A rotary switch has three handle positions: Off, On (90° clockwise) and Test (45° anticlockwise). One cam on its spindle gives the positions, drives a spring crank behind it and works a signal slide. Positions are from the spindle's axis, seen from the front in Off.

- Spindle seat: 11 mm round, two flats 8.4 mm apart, all narrowing 0.5° a side toward the back.
- Crank: two opposite 5 mm pins at radius 10, in Off at (-9.06, 4.23) and (9.06, -4.23), their ends 3.8 mm within reach. Pick them up after 12° toward On; run free for 45° toward Test.
- Detent plunger below: nose radius 2, 41 to 65 N.
- Slide above: nose radius 2; lift it at least 1.5 mm, only in the last 12° to On and to Test.
- Lock tip, 4 mm, enters from the front at (12.8, 5), in Off only; elsewhere the spindle's flange bars the bolt that presses it.
- Fixed stop rib in front, radius 9 to 15.5, met in On.
- Handle torque up to 10 N m; greased; 8,000 operations.
- 20,000 a year.

Everything here is a profile with straight walls at a few levels, which is what pressing and sintering do well. Milling these outlines 20,000 times a year would be slow. The steel is hardened after sintering, because two noses rub on its rim.

The disc is 30 mm across and 5 mm thick. Its rim has three notches for the plunger, with flanks that ease off so it can climb out. The upper rim is cut back to radius 12.7 as the slide's track, with a ramp at each end that lifts the slide 1.9 mm. A slot in the rim takes the lock tip.

Behind the disc, two sectors act as dogs and leave the crank pins 57° of free travel, 12 plus 45. At 10 N m each pin takes 500 N.

In front, a lug 4 mm thick meets the stop rib. It takes 10 N m/12.6 mm, about 800 N, and some 170 MPa at its root. The bore has 0.06 mm of play on each side of the spindle at the front, and 0.14 mm at the back, where the spindle is narrower.

The part in FreeCAD (millimetres):

```python
"""Index cam, in Off as seen from the front. Z runs forward along the spindle's axis from the switch's mounting plane, 66.5 behind the disc."""

import FreeCAD as App
import Part
from FreeCAD import Vector
from math import asin, cos, degrees, hypot, radians, sin

PLAY = 0.2
ROUND = 0.6
LOCK_X = 12.8
LOCK_TIP = 5
LOCK_TIP_D = 4
CAM_SEAT_D = 11
CAM_FLATS = 8.4
ON = 90
TEST = 45
TAKE_UP = 12
DEAD_CENTRE = 65
TOGGLE_DEPTH = 58.5
CRANK_R = 10
CRANK_PLATE = 2.5
CRANK_GAP = 2
CRANK_PIN = 5
CRANK_HALF = CRANK_GAP / 2 + CRANK_PLATE + PLAY
DOG_HUB_D, DOG_D = 14.4, 22
CAM_D, CAM_BACK, CAM_FRONT, CAM_FIT = 30, 66.5, 71.5, 0.06
DETENT_ROOT, DETENT_SLOPE, DETENT_RUN_OUT = 10.6, 36, (5.4, -9.6)  # the flanks ease off, so that the pressure angle stays under 45
AUX_TRACK, AUX_RAMP = 12.7, (10, 4)  # the auxiliary slide rises only in the last 12 degrees to On and to Test
ON_STOP, CAM_LUG, CAM_LUG_FRONT = 95, (10.2, 16, 0, 4), 76.5  # in On the cam's lug meets a buttressed rib in the lid
NOSE_D = 4


def polar(radius, angle):
    return radius * cos(radians(angle)), radius * sin(radians(angle))


def outline(points, start, end):
    corners = [Vector(x, y, start) for x, y in points]
    face = Part.Face(Part.makePolygon(corners + corners[:1]))
    return face.extrude(Vector(0, 0, end - start))


def about_x(points):
    return [*points, *[(x, -y) for x, y in reversed(points)]]


def rect(x0, x1, y0, y1, start, end):
    return Part.makeBox(x1 - x0, y1 - y0, end - start, Vector(x0, y0, start))


def disc(diameter, start, end, centre=(0, 0)):
    return Part.makeCylinder(diameter / 2, end - start, Vector(*centre, start))


def turned(shape, angle):
    return shape.rotated(Vector(0, 0, 0), Vector(0, 0, 1), angle)


def upright_edges(shape):
    return [e for e in shape.Edges if e.BoundBox.ZLength > 1]


def cam_seat(start, end, grow=0):
    flats = rect(-CAM_FLATS / 2 - grow, CAM_FLATS / 2 + grow, -CAM_SEAT_D, CAM_SEAT_D, start, end)
    return disc(CAM_SEAT_D + 2 * grow, start, end).common(flats)


def dogs(free_travel, start, end):
    """A hub with two sectors, between which the crank pins have so many degrees of free travel."""
    half = 90 - free_travel / 2 - degrees(asin(CRANK_PIN / 2 / CRANK_R))
    sector = Part.makeCylinder(DOG_D / 2, end - start, Vector(0, 0, start), Vector(0, 0, 1), 2 * half)
    sectors = [turned(sector, angle - half) for angle in (0, 180)]
    solid = disc(DOG_HUB_D, start, end).fuse(sectors).removeSplitter()
    corners = [e for e in upright_edges(solid) if hypot(e.CenterOfMass.x, e.CenterOfMass.y) < CRANK_R]
    return solid.makeFillet(ROUND, corners)


def cam_dogs(start, end):
    return turned(dogs(TAKE_UP + TEST, start, end), DEAD_CENTRE + (TAKE_UP - TEST) / 2)


def cam_outline(start, end):
    """Notches for the detent below, the auxiliary slide's track above, and a slot for the lock finger."""
    half = (ON + TEST) / 2
    track = [polar(CAM_D, half / 2), polar(CAM_D / 2, half + AUX_RAMP[1]), polar(AUX_TRACK, half - AUX_RAMP[0])]
    rim = disc(CAM_D, start, end)
    track = turned(outline(about_x(track), start, end), 90 - TEST + half)
    rim = rim.cut(track.cut(disc(2 * AUX_TRACK, start, end)))
    notch = outline([(0, 0), *about_x([polar(NOSE_D, DETENT_SLOPE - 90), DETENT_RUN_OUT])], start, end)
    notch = notch.translated(Vector(DETENT_ROOT, 0, 0))
    for angle in (-TEST, 0, ON):
        rim = rim.cut(turned(notch, 270 + angle))
    # the slot is open at the rim
    slot_x, slot_w = LOCK_X + 2.3 - 2, LOCK_TIP_D + 1.4
    rim = rim.cut(disc(slot_w, start, end, (slot_x, LOCK_TIP)))
    rim = rim.cut(rect(slot_x, slot_x + 4, LOCK_TIP - slot_w / 2, LOCK_TIP + slot_w / 2, start, end))
    rim = rim.removeSplitter()
    return rim.makeFillet(ROUND, upright_edges(rim))


def cam_lug(start, end):
    return turned(rect(*CAM_LUG, start, end), ON_STOP + ON)


dogs_back = TOGGLE_DEPTH + CRANK_HALF

# an oversize plate with the lug and the dogs, all trimmed to the cam's outline
cam = disc(2 * CAM_D, CAM_BACK, CAM_FRONT)
cam = cam.fuse([cam_lug(CAM_FRONT, CAM_LUG_FRONT), cam_dogs(dogs_back, CAM_BACK)])
cam = cam.common(cam_outline(dogs_back, CAM_LUG_FRONT))
cam = cam.cut(cam_seat(TOGGLE_DEPTH, CAM_FRONT, CAM_FIT))

result = cam.removeSplitter()
Part.show(result)
```
